Design the end cap that keeps a coil off the steel at both ends of a stator tooth. One shape serves both ends; 2.4 million are needed a year.

Radii are from the motor axis, heights from the stack's end face.
- Tooth: 4 mm wide, from radius 15.7 to 23.7; yoke beyond, tip within.
- Steel dimples, 1 mm across and 0.3 high, at radii 19.7 and 24.6.
- Slot films, 0.25 mm thick, stand 1.15 mm past the end face and must be overlapped.
- The coil builds up 1.9 mm at the tip and 3.5 mm at the yoke, in 0.425 mm wire.
- Two 0.5 mm square pins, at radius 24.45 and 2.3 mm either side of centre, take the wire ends.
- A circuit board rests at height 5.8.
- Frame wall: radius 25.75 at that height. Neighbouring caps start 15 degrees either side. A mandrel fills radius 14.7.
- Epoxy poured later must reach the tooth.
- Winding insulation is class B, 130 °C.

The cap has to insulate, guide the wire and hold two pins at up to 130 °C, so I mould it in flame-retardant PBT with 30 % glass.

The foot is 1.2 mm high and set back 0.25 mm, so the slot films lap over it and leave no bare edge. Above it a bridge with 0.8 mm edge radii turns the wire gently, 2 mm off the steel. The inner guide is 4.4 mm high and the outer one 5.8 mm. Both stand above the coil, and the outer one carries the board.

Each pin has a 0.63 mm round hole, 2.5 mm deep; the square corners bite into it. A slot 1.8 mm wide and deep gives the wrapped wire room below the board.

The outer guide ends at radius 25.6, close to the frame, so the gate sits in a pocket 0.5 mm deep where its stub cannot touch. A 3 x 2 mm window in the bridge lets in resin and clears one dimple; a blind hole clears the other.

The part in CadQuery (millimetres):

```python
"""Tooth insulator."""

import math
import cadquery as cq

PEG_PLAY = 0.1
PIN_BITE = 0.08  # the corners of a square pin cut their way into a round hole
STATOR_D = 53
TOOTH_W = 4
TOOTH_TIP = 14.9  # the back of the tip, from the axis
TOOTH_NECK = 15.7
YOKE = 23.7
DIMPLE_D = 1  # half-sheared: each lamination locks into the next
DIMPLE_H = 0.3
STATOR_DIMPLES = [(19.7, 0), (24.6, 0)]
LINER_T = 0.25  # film in the slots
LINER_LAP = 1.2  # over the foot of each insulator
GUIDE_DRAFT = 0.5
BRIDGE_R = 0.8
BRIDGE_T = LINER_LAP + BRIDGE_R
BRIDGE_WINDOW_L = 3
BRIDGE_WINDOW_W = 2
INNER_GUIDE_W = 7.8
INNER_GUIDE_H = 4.4
OUTER_GUIDE_W = 12
OUTER_GUIDE_H = 5.8
OUTER_GUIDE_R = 25.6
WIRE_SLOT_W = 1.8
WIRE_SLOT_H = 1.8
GATE_POCKET_W = 3  # the gate's vestige lies sunk in it, clear of the frame's wall
GATE_POCKET_DEPTH = 0.5
GATE_X = OUTER_GUIDE_R - GATE_POCKET_DEPTH
COIL_PIN_W = 0.5  # square: two in each rear insulator take the coil's ends
COIL_PIN_D = COIL_PIN_W * math.sqrt(2)
COIL_PIN_X = 24.45
COIL_PIN_Y = 2.3
COIL_PIN_FOOT = 1.5  # above the core
PIN_PAIR = [(COIL_PIN_X, side * COIL_PIN_Y) for side in (-1, 1)]
COIL_IN = TOOTH_NECK + LINER_T
COIL_OUT = YOKE - LINER_T
COIL_CORE = TOOTH_W / 2 + LINER_T
WIRE_SLOT_FLOOR = OUTER_GUIDE_H - WIRE_SLOT_H


def guide_plans(step=0.0):
    """The insulator's inner and outer guide in plan; step sets their faces back from the coil."""
    inner_l = COIL_IN - step - TOOTH_TIP
    inner = cq.Sketch().push([(TOOTH_TIP + inner_l / 2, 0)]).rect(inner_l, INNER_GUIDE_W).reset()
    outer = (
        cq.Sketch()
        .push([(COIL_OUT + step + STATOR_D / 2, 0)])
        .rect(STATOR_D, OUTER_GUIDE_W)
        .reset()
        .circle(OUTER_GUIDE_R, mode="i")
    )
    return inner, outer


def make_tooth_insulator():
    """An end cap for one tooth. Its foot is set back by the liners' thickness, so that they lap over it."""
    middle, span = (COIL_IN + COIL_OUT) / 2, YOKE - TOOTH_NECK
    insulator = cq.Workplane(origin=(middle, 0, 0)).rect(span, TOOTH_W).extrude(LINER_LAP)
    for plan in guide_plans(LINER_T):
        insulator = insulator.union(cq.Workplane().placeSketch(plan).extrude(LINER_LAP))

    bridge = (
        cq.Sketch()
        .slot(2 * (COIL_CORE - BRIDGE_R), 2 * BRIDGE_R)
        .push([(0, -BRIDGE_R / 2)])
        .rect(2 * COIL_CORE, BRIDGE_R, mode="s")
        .reset()
    )
    insulator = insulator.union(
        cq.Workplane("YZ", origin=(TOOTH_NECK, 0, LINER_LAP)).placeSketch(bridge).extrude(span)
    )

    for plan, height in zip(guide_plans(), (INNER_GUIDE_H, OUTER_GUIDE_H)):
        insulator = insulator.union(
            cq.Workplane(origin=(0, 0, LINER_LAP))
            .placeSketch(plan)
            .extrude(height - LINER_LAP, taper=GUIDE_DRAFT)
        )

    # a slot and a seat for each pin
    pins = cq.Workplane(origin=(0, 0, WIRE_SLOT_FLOOR)).pushPoints(PIN_PAIR)
    slots = pins.rect(2 * WIRE_SLOT_W, WIRE_SLOT_W).extrude(WIRE_SLOT_H)
    seats = pins.circle((COIL_PIN_D - PIN_BITE) / 2).extrude(COIL_PIN_FOOT - WIRE_SLOT_FLOOR)
    insulator = insulator.cut(slots).cut(seats)

    # pocket for the gate
    pocket = (
        cq.Workplane(origin=(GATE_X + GATE_POCKET_DEPTH, 0, LINER_LAP))
        .rect(2 * GATE_POCKET_DEPTH, GATE_POCKET_W)
        .extrude(OUTER_GUIDE_H, taper=-GUIDE_DRAFT)
    )
    insulator = insulator.cut(pocket)

    dimple = (
        cq.Workplane()
        .pushPoints(STATOR_DIMPLES[1:])
        .circle((DIMPLE_D + PEG_PLAY) / 2)
        .extrude(DIMPLE_H + PEG_PLAY)
    )
    insulator = insulator.cut(dimple)

    # lets the resin reach the tooth
    window = (
        cq.Workplane(origin=(middle, 0, 0))
        .rect(BRIDGE_WINDOW_L, BRIDGE_WINDOW_W)
        .extrude(BRIDGE_T)
        .edges("|Z")
        .fillet(BRIDGE_R / 2)
    )
    return insulator.cut(window)


result = make_tooth_insulator()
```
